A cleaning robot charges by driving its nose against two sprung bars on a station. This is the negative contact on the robot, the lower of two.

Datum: the contact's centre on the shield's flat, upright outer face.
- Current: 50 A for about an hour at a time.
- The station's bar is 82 mm long and 21 mm high, and meets the contact square on.
- The positive contact is centred 46 mm above and is 22 mm high. The two must never be bridged by one bar.
- Two brass sleeves, 8 mm outside and 5.3 mm bore, come through the shield 22 mm left and right of the datum and end flush with its face. M5 screws pass through them from behind and reach 5 mm beyond the face. One sleeve carries the current.
- The robot's bumper stands 26 mm ahead of the face and must touch obstacles first.
- Damp air, detergent, daily docking. 300 a year.

I mill it from copper bar and plate it with nickel, because bare copper would tarnish in damp air and the contact would heat up. At 300 a year bar stock needs no tool.

The plate is 74 × 22 mm with full round ends. That leaves 24 mm to the positive plate, more than the 21 mm height of a bar, so one bar can't touch both.

It is 9 mm thick for the sake of its threads. The two M5 holes are blind, 7.8 mm deep from behind, so the contact face has no screw heads or holes in it. Only 1.2 mm of copper is left under them, and the point of a 4.2 mm tapping drill is 1.3 mm long, so I drill them short and finish their floors flat with an end mill. The screws engage by 5 mm and pull the plate's back hard on to the brass sleeves. One sleeve's ring of 28 mm² carries 50 A at 1.8 A/mm². The front edge has a 1 mm chamfer. The plate stays 17 mm behind the bumper's nose.

The part in FreeCAD (millimetres):

```python
"""Lower plate, the negative contact. It is drawn lying on its back: the origin is the datum, z points out of the shield and y points up.
The positive plate also has a hole for a sensor, which eye = False leaves out here."""

import FreeCAD as App
import Part
from FreeCAD import Vector

SIDES = (-1, 1)

PLATE_SIZE = (74, 22)
PLATE_T = 9
PLATE_SCREW_X = 22
PLATE_HOLE = 7.8
EYE_D = 8


def stadium(length, width):
    r = width / 2
    x = length / 2 - r
    return Part.Face(Part.Wire([
        Part.LineSegment(Vector(-x, -r, 0), Vector(x, -r, 0)).toShape(),
        Part.Arc(Vector(x, -r, 0), Vector(x + r, 0, 0), Vector(x, r, 0)).toShape(),
        Part.LineSegment(Vector(x, r, 0), Vector(-x, r, 0)).toShape(),
        Part.Arc(Vector(-x, r, 0), Vector(-x - r, 0, 0), Vector(-x, -r, 0)).toShape(),
    ]))


eye = False

plate = stadium(*PLATE_SIZE).extrude(Vector(0, 0, PLATE_T))
top_edges = [e for e in plate.Edges if e.CenterOfMass.z > PLATE_T - 0.01]
plate = plate.makeChamfer(1, top_edges)
for s in SIDES:
    plate = plate.cut(Part.makeCylinder(5 / 2, PLATE_HOLE, Vector(s * PLATE_SCREW_X, 0, 0)))
if eye:
    plate = plate.cut(Part.makeCylinder(EYE_D / 2, PLATE_T))

result = plate
Part.show(result)
```
